Turned by a pipette's setting rod, this ring shows the last digit of the volume, clicks at every digit and once a turn passes a carry to the ring below. Measured from its lower face, a spindle of 10.58 mm, narrowing 0.6° a side, enters it by 5.5 mm; a hexagonal rod, 4.0 mm across flats, must turn it yet slide through it by 15.5 mm; a round-nosed pin of 2.5 mm presses down at 7.7 mm radius with 2.3 N; and the roof lies at 11.6 mm in an 18.9 mm bore. The pinion it drives stands 10.5 mm from the axis, opposite the pin, with eight leaves of 3.45 mm radius, alternately reaching 1.4 and 2.65 mm high; it must move a quarter turn per carry and be locked otherwise. It is autoclaved at 121 °C; 10,000 are made a year.

Three jobs share one moulding in PEI, which is stiff and stable in steam.

*Drive.* A hexagon of 4.08 mm leaves the rod free to slide, at the cost of about 2° of lost motion each way, small beside a 36° click. The hexagon is 5.8 mm long, above the spindle's end.

*Click.* Ten V-grooves in the top rim, 2 mm wide with 40° flanks, catch the pin. Without friction they hold 2.3 N × tan 40° × 7.7 mm = 15 N·mm.

*Carry.* Two teeth, 18° apart, stand under the drum and move the pinion by two leaves, a quarter turn. A disc of 16.2 mm starts at 1.8 mm height, above the short leaves but beside the long ones. Two long leaves lie against it and lock the pinion, and a gap in the disc between the teeth lets them pass.

The 18.4 mm drum carries the printed digits. A recess round the hub avoids a thick centre.

The part in build123d (millimetres):

```python
"""Tenths ring."""

from math import cos, radians, sin, tan
from build123d import *

CUT = Mode.SUBTRACT
DRAFT = 0.6
RING_AF = 4.08
COUNTER_Z, RING_PITCH, SPINDLE_D, SPINDLE_L = 40.5, 10, 11, 25.7
DRUM_D, TOOTH_R, ROOT_R, TOOTH_W, RING_PLAY = 18.4, 8.1, 6.7, 1.2, 0.14
DISC_Z = 1.8
DRUM_Z = 3
TENTHS_Z, TENTHS_H = COUNTER_Z + 2 * RING_PITCH + 0.2, 11.3
NOTCH_W = 2
NOTCH_ANGLE = 40
NOTCH_Z = TENTHS_H - NOTCH_W / 2 * tan(radians(NOTCH_ANGLE))


def lean(length, taper=DRAFT):
    """What a drafted wall moves in over this length."""
    return abs(length) * tan(radians(taper))


def boss(d, z0, z1, mode=Mode.ADD, at=(0, 0), plane=Plane.XY, taper=DRAFT):
    """A round boss or hole in the part being built: d across at z0, narrowing toward z1."""
    base = Plane(plane.from_local_coords((*at, z0)), plane.x_dir, plane.z_dir * (1 if z1 > z0 else -1))
    length = abs(z1 - z0)
    add(Solid.make_cone(d / 2, d / 2 - lean(length, taper), length, base) if taper else Solid.make_cylinder(d / 2, length, base), mode=mode)


def hexagon(across, z0, z1, mode=CUT):
    with BuildSketch(Plane.XY.offset(z0)) as outline:
        RegularPolygon(across / 2, 6, major_radius=False)
    extrude(outline.sketch, z1 - z0, mode=mode)


def leaves(reach, width, angles, z0, z1):
    """Round-tipped counter teeth, in the part being built."""
    with BuildSketch(Plane.XY.offset(z0)) as outline:
        for angle in angles:
            with Locations(Rot(0, 0, angle) * Pos(reach - 1.5, 0)):
                SlotOverall(3, width)
    extrude(outline.sketch, z1 - z0)


def digit_ring(level, top, carries, driven):
    """A drum with a tick between each two digits; if it carries, two teeth and a locking disc under it; if it is driven, twenty teeth above it (this ring has none)."""
    with BuildPart() as part:
        boss(2 * ROOT_R, 0, RING_PITCH, taper=0)
        boss(DRUM_D, DRUM_Z, top)
        if carries:
            boss(2 * TOOTH_R, DISC_Z, DRUM_Z, taper=0)
            with BuildSketch(Plane.XY.offset(DISC_Z)):
                Polygon(*[(r * cos(radians(a)), r * sin(radians(a))) for r, a in ((ROOT_R, 9), (9, 9), (9, 27), (ROOT_R, 27))], align=None)
            extrude(amount=DRUM_Z - DISC_Z, mode=CUT)
            leaves(TOOTH_R - 0.05, TOOTH_W, (9, 27), 0.2, DRUM_Z)
        if driven:
            leaves(TOOTH_R, TOOTH_W, range(9, 360, 18), top, RING_PITCH)
        with PolarLocations(DRUM_D / 2, 10):
            add(Solid.make_cone(0.25, 0.35, top - DRUM_Z, Plane.XY.offset(DRUM_Z)), mode=CUT)
        boss(SPINDLE_D + RING_PLAY - 2 * lean(level - COUNTER_Z), 0, min(RING_PITCH, COUNTER_Z + SPINDLE_L - level), CUT)
    return part.part


with BuildPart() as part:
    add(digit_ring(TENTHS_Z, TENTHS_H, carries=True, driven=False))
    boss(12, TENTHS_H, TENTHS_H - 3.3, CUT)
    boss(7.4, TENTHS_H - 3.3, TENTHS_H)
    hexagon(RING_AF, 0, TENTHS_H)
    for angle in range(0, 360, 36):  # detent grooves
        with BuildSketch(Plane.YZ.rotated((0, 0, angle)).offset(5)):
            Polygon((-NOTCH_W / 2, TENTHS_H), (0, NOTCH_Z), (NOTCH_W / 2, TENTHS_H), align=None)
        extrude(amount=5, mode=CUT)

result = part.part
```
